The piston rod of a guided air cylinder leaves through the front cap, and this bush steadies it there and holds its seal. Take distances inward from the cap's retaining lip, which has a 16 mm opening.

The cap offers a 24 H7 seat, 6.6 mm deep, with a short lead-in that ends at 7.5 mm. The rod is 11.96 mm thick. Guides take most of the side load with 0.06 mm of play; the bush must leave at least as much. The rod seal is 20 mm outside and 5.5 mm deep, with a 21.2 mm bead, 1.4 mm wide, 1.1 mm from its heel; it faces the lip and goes in first.

At full stroke a cushion sleeve, 18 mm inside, passes over the bush. Its rim comes to 7.8 mm and its inner floor to 27 mm. No leak round the outside at 10 bar. Greased for life; 1,000 a year.

Phosphor bronze runs well on a steel rod with little grease. The bush is turned from bar, with press seat, seal seat and bore in one chucking, so that rod and seal share one axis.

The head is 7 mm long, which keeps it 0.8 mm clear of the sleeve's rim. It is 0.045 mm over its 24 mm seat for the press fit, and a 1 mm O-ring in its rim seals it. A groove inside the head takes the seal's bead, and the cap's lip backs the seal afterwards.

The nose has to fit inside the sleeve: 17 mm leaves 0.5 mm all round. A length of 25 mm stops 2 mm short of the sleeve's floor.

The bore is reamed to 12.05 mm. That gives 0.09 mm of play as made; the press fit takes some of it under the head, but the guides still carry most of the side load. Two 2 mm grooves hold the grease.

The part in FreeCAD (millimetres):

```python
"""Rod bush. Rod bush: its head at z = 0 holds the rod seal, and the cushion sleeve passes over its nose."""

import FreeCAD as App
import Part
from FreeCAD import Vector

PRESS_FIT = 0.045  # on a bush that is pressed into an H7 seat
LEAD_IN = 0.5  # chamfer of seats and threads
EDGE_BREAK = 0.3  # chamfer of small edges and mouths
ROD_BUSH_HEAD_D, ROD_BUSH_HEAD_L, ROD_BUSH_NOSE_D, ROD_BUSH_L = 24, 7, 17, 25
ROD_BUSH_BORE = 12.05  # H7 as reamed; the press fit closes it under the head, and still leaves the rod as much play as the guides have
BUSH_GROOVE_AT = 4.2
BUSH_GROOVE_W = 1.4
BUSH_GROOVE_D = 22.5
GREASE_AT, GREASE_W, GREASE_D = (11, 18), 2, 13  # grease grooves
ROD_SEAL_D = 20
ROD_SEAL_SEAT = 5.5
BEAD_D, BEAD_AT, BEAD_W = 21.2, 1.1, 1.4  # the seal snaps into this groove before the bush goes into the cap
UP = Vector(0, 0, 1)
DOWN = Vector(0, 0, -1)


def hole(shape, way, places, d, depth, mouth=0):
    """Plain holes in faces that look that way, with a 45 degree mouth if wanted."""
    for place in places:
        shape = shape.cut(Part.makeCylinder(d / 2, depth, place, -way))
        if mouth:
            shape = shape.cut(Part.makeCone(d / 2 + mouth, d / 2, mouth, place, -way))
    return shape


def half_section(points):
    """A closed half section (radius, height) to revolve."""
    corners = [Vector(r, 0, z) for r, z in points]
    return Part.Face(Part.makePolygon(corners + corners[:1]))


def rod_bush_section():
    head, nose, root, c = (ROD_BUSH_HEAD_D + PRESS_FIT) / 2, ROD_BUSH_NOSE_D / 2, BUSH_GROOVE_D / 2, EDGE_BREAK
    a, b = BUSH_GROOVE_AT - BUSH_GROOVE_W / 2, BUSH_GROOVE_AT + BUSH_GROOVE_W / 2
    return [(head - c, 0), (head, c), (head, a), (root, a), (root, b), (head, b), (head, ROD_BUSH_HEAD_L),
            (nose, ROD_BUSH_HEAD_L), (nose, ROD_BUSH_L - LEAD_IN), (nose - LEAD_IN, ROD_BUSH_L)]


bush = half_section([(0, 0), *rod_bush_section(), (0, ROD_BUSH_L)]).revolve(Vector(0, 0, 0), UP, 360)
bush = hole(bush, UP, [Vector(0, 0, ROD_BUSH_L)], ROD_BUSH_BORE, ROD_BUSH_L, LEAD_IN)
bush = hole(bush, DOWN, [Vector(0, 0, 0)], ROD_SEAL_D, ROD_SEAL_SEAT, EDGE_BREAK)
bush = hole(bush, DOWN, [Vector(0, 0, BEAD_AT)], BEAD_D, BEAD_W)
bush = hole(bush, DOWN, [Vector(0, 0, z) for z in GREASE_AT], GREASE_D, GREASE_W)

result = bush
Part.show(result)
```
